The fan cools a 750 W grinder motor and turns with its shaft at 33,000 rpm. It draws air from the windings and throws it outward, to leave through the gear head in front. Measuring back from the rear face of the front bearing, a fixed plate ends at 1 mm. A baffle with a 42 mm opening starts at 14 mm, and the windings' cone at 16 mm. The shaft is 10 mm with a knurled seat for the fan. The housing's nearest corners are 27 mm from the axis. Air is warm and carries grinding dust. Quantity: 20,000 a year.

At 33,000 rpm a 52 mm rim moves at 90 m/s. A plain ring of glass-filled nylon at that speed carries about 1,370 × 90² = 11 MPa, and the rim clears the housing's corners by 1 mm. The blades load the disc more. Each weighs 0.115 g and pulls outward with 28 N, 4.3 mm behind the middle of a 1.6 mm disc, so together they bend it with 20 × 28 × 4.3 = 2,400 N·mm. Taken wholly at the hub, 47 mm round, that is 6 × 2,400 / (47 × 1.6²) = 120 MPa. The outer part of the disc takes some of this, but warm nylon breaks at under 100 MPa, so 1.6 mm is too thin to trust there. The disc is therefore 3 mm thick from the hub out to 17 mm radius, which brings the bending at the hub down to 34 MPa at most. Beyond that radius, 107 mm round, 1.6 mm is enough: the bending is at most 6 × 2,400 / (107 × 1.6²) = 53 MPa. The extra 1.4 mm is on the blades' side, since the fixed plate is only 2 mm in front of the disc.

The fan is a 1.6 mm disc, thickened round the hub, with 20 straight radial blades on its rear side, facing the baffle's opening. The disc turns the air outward, and the baffle keeps it from returning to the windings. Blades start at 15 mm radius, inside the 21 mm radius of the opening, so air meets them directly.

Injection moulding forms it without slides, since every blade draws along the axis with 1° of draft. The bore is moulded tapered, then drilled to 9.9 mm to press on the knurl. A 15 mm hub runs on behind the blades for a longer grip.

The model, in FreeCAD:

```python
"""Fan. z runs back along the shaft, and the rear face of the front bearing is at z = 36."""

import math

import FreeCAD as App
import Part
from FreeCAD import Vector

DRAFT = 1.5
FAN_D = 52
FAN_U = (39, 48)

(front, back), r = FAN_U, FAN_D / 2
O, X, Z = Vector(0, 0, 0), Vector(1, 0, 0), Vector(0, 0, 1)


def drafted_disc(radius, z, height):
    top = radius - height * math.tan(math.radians(DRAFT))
    return Part.makeCone(radius, top, height, Vector(0, 0, z))


fan = drafted_disc(r, front, 1.6)

# The blades' pull bends the disc most at the hub, so it is 3 mm thick there
web = drafted_disc(17, front + 1.6, 3 - 1.6)

hub = drafted_disc(15 / 2, front + 1.6, back + 2 - (front + 1.6))

x0, x1 = 15, r - 0.3
inset = (back - (front + 1.6)) * math.tan(math.radians(1))
# A wedge narrows along y, so it is turned to stand along z
blade = Part.makeWedge(
    x0, front + 1.6, -0.6, -0.6 + inset, x0 + inset,
    x1, back, 0.6, 0.6 - inset, x1 - inset,
).rotated(O, X, 90)
blades = [blade.rotated(O, Z, i * 360 / 20) for i in range(20)]

bore = Part.makeCylinder(9.9 / 2, back + 2 - front, Vector(0, 0, front))

result = fan.multiFuse([web, hub] + blades).cut(bore).removeSplitter()
Part.show(result)
```
